The job is a push-on tyre for a light toy car that drives indoors on printed mats. It must grip well enough to turn on the spot and must not creep round its rim.

The axle runs 32.5 mm above the ground. From the rim's middle plane: the seat is 49.6 mm in diameter and 17.4 wide, the flanges on both sides are 53 in diameter and 1.8 wide. Two ribs cross the seat opposite each other, 2.04 wide at the seat, 1.89 at the top and 0.9 high. The gearbox's screw heads come within 12.6 mm of the middle plane on the inboard side, so keep inside 12.

Each tyre carries 1.4 N in normal use and 21 N when a child leans on the car; the drive gives up to 0.06 N m. It is fitted by stretching over the flange, without glue. We use 20,000 a year.

Grip and a glueless fit both call for soft rubber, so this is a natural rubber moulding, 65 mm across and 22 wide.

The beads are made 2.5 % smaller than the seat, 48.4 mm for 49.6, and hold by their stretch. Lips lap over the flanges. Slots in the beads fit the rim's two ribs, so torque doesn't depend on friction.

Inside it is hollow. A solid ring would barely flatten under 1.4 N, and would be harder to stretch over the flange. The crown is 2.6 mm thick at the middle.

The running face is slightly domed, 1 mm lower near the shoulders, which eases turning on the spot. Three ring grooves, staggered chevrons and shoulder blocks, 26 pitches round, form the tread. The ring grooves are about 1 mm deep and leave at least 1.5 mm of rubber under them. How far the tyre squashes under 21 N is to be tested.

The model, in build123d:

```python
"""Tyre."""

from functools import cache
from build123d import *

SIDES = (1, -1)
TYRE_D = 65
TYRE_W = 22
TREAD_PITCHES, TREAD_DEPTH, GROOVE_W, SHOULDER_AT = 26, 0.9, 1.3, 5.8
RIM_D = 53
RIM_W = 21
FLANGE_T = 1.8
BEAD_D, BEAD_STRETCH, SEAT_RIB = 49.6, 0.025, (2.2, 0.9)


def seat_ribs():
    """Ribs across the rim's seat, which drive the tyre's beads."""
    with BuildPart() as ribs:
        with BuildSketch():
            with PolarLocations(BEAD_D / 2, 2):
                Trapezoid(SEAT_RIB[0], 2 * SEAT_RIB[1], 85, rotation=-90)
        extrude(amount=RIM_W / 2 - FLANGE_T + 0.2, both=True)
    return ribs.part


@cache
def tyre_skin(sunk=0.0):
    """The running face and the shoulders, closed to the axis; sunk: the floor of the tread's grooves."""
    r, half, crown = TYRE_D / 2, TYRE_W / 2, TYRE_W / 2 - 3.5
    with BuildPart() as skin:
        with BuildSketch(Plane.XZ):
            with BuildLine():
                ThreePointArc((r - 1 - sunk, -crown), (r - sunk, 0), (r - 1 - sunk, crown))
                for s in SIDES:
                    ThreePointArc((r - 1 - sunk, s * crown), (r - 2.15 - sunk * 0.8, s * (half - 1.2 - sunk * 0.2)), (r - 4, s * (half + sunk * 0.2)))
                    if sunk:
                        Line((r - 4, s * (half + sunk * 0.2)), (0, s * (half + sunk * 0.2)))
                    else:
                        ThreePointArc((r - 4, s * half), (r - 5.1, s * (half - 0.2)), (RIM_D / 2, s * (RIM_W / 2 - 0.2)))
                        Line((RIM_D / 2, s * (RIM_W / 2 - 0.2)), (0, s * (RIM_W / 2 - 0.2)))
                end = half + sunk * 0.2 if sunk else RIM_W / 2 - 0.2
                Line((0, -end), (0, end))
            make_face()
        revolve(axis=Axis.Z)
    return skin.part


def tyre_hollow():
    """The air inside the tyre, and the seat of its beads and lips, which are stretched on the rim."""
    r, seat = TYRE_D / 2, RIM_W / 2 - FLANGE_T
    bead, lip = (d * (1 - BEAD_STRETCH) / 2 for d in (BEAD_D, RIM_D))
    side = [(r - 2.6, 3), (r - 3.6, seat - 1.7), (r - 4.6, seat - 0.9), (bead, seat - 2.2), (bead, seat),
            (lip, seat + 0.1), (lip, seat + 0.9), (RIM_D / 2, RIM_W / 2 - 0.3), (RIM_D / 2, TYRE_W), (0, TYRE_W)]
    with BuildPart() as hollow:
        with BuildSketch(Plane.XZ):
            Polygon(*side, *[(x, -z) for x, z in side[::-1]], align=None)
        revolve(axis=Axis.Z)
        add(seat_ribs())
    return hollow.part


def tread_groove(path, width, side):
    """One groove across the tread, along path (round the tyre, across it)."""
    outline = [(y + width / 2, side * z) for y, z in path] + [(y - width / 2, side * z) for y, z in path[::-1]]
    with BuildPart() as groove:
        with BuildSketch(Plane.YZ.offset(TYRE_D / 2 - 6)):
            Polygon(*outline[::side], align=None)
        extrude(amount=7)
        add(tyre_skin(TREAD_DEPTH), mode=Mode.SUBTRACT)
    return groove.part


@cache
def tyre_tread():
    """The tyre's outside: three ring grooves, staggered chevrons between them, and shoulder blocks."""
    chevron, shoulder = [(3, 0.05), (0.6, 2.2), (-2.4, SHOULDER_AT - 0.05)], [(0.4, SHOULDER_AT + 0.05), (-0.8, TYRE_W / 2 + 1)]
    grooves = [(tread_groove(path, GROOVE_W * wider, s), stagger) for s, stagger in zip(SIDES, (0, 0.5)) for path, wider in ((chevron, 1.3), (shoulder, 1.2))]
    with BuildPart() as tread:
        add(tyre_skin())
        with BuildSketch(Plane.XZ):
            for z, drop, width in ((-SHOULDER_AT, 0.6, GROOVE_W * 0.8), (0, 0, GROOVE_W * 0.65), (SHOULDER_AT, 0.6, GROOVE_W * 0.8)):
                with Locations((TYRE_D / 2 - drop, z)):
                    Rectangle(2 * (TREAD_DEPTH + 0.15), width)
        revolve(axis=Axis.Z, mode=Mode.SUBTRACT)
        add([Rot(0, 0, (k + stagger + 0.1) * 360 / TREAD_PITCHES) * groove for groove, stagger in grooves for k in range(TREAD_PITCHES)], mode=Mode.SUBTRACT, clean=False)
    return tread.part


with BuildPart() as tyre:
    add(tyre_tread())
    add(tyre_hollow(), mode=Mode.SUBTRACT)

result = tyre.part
```
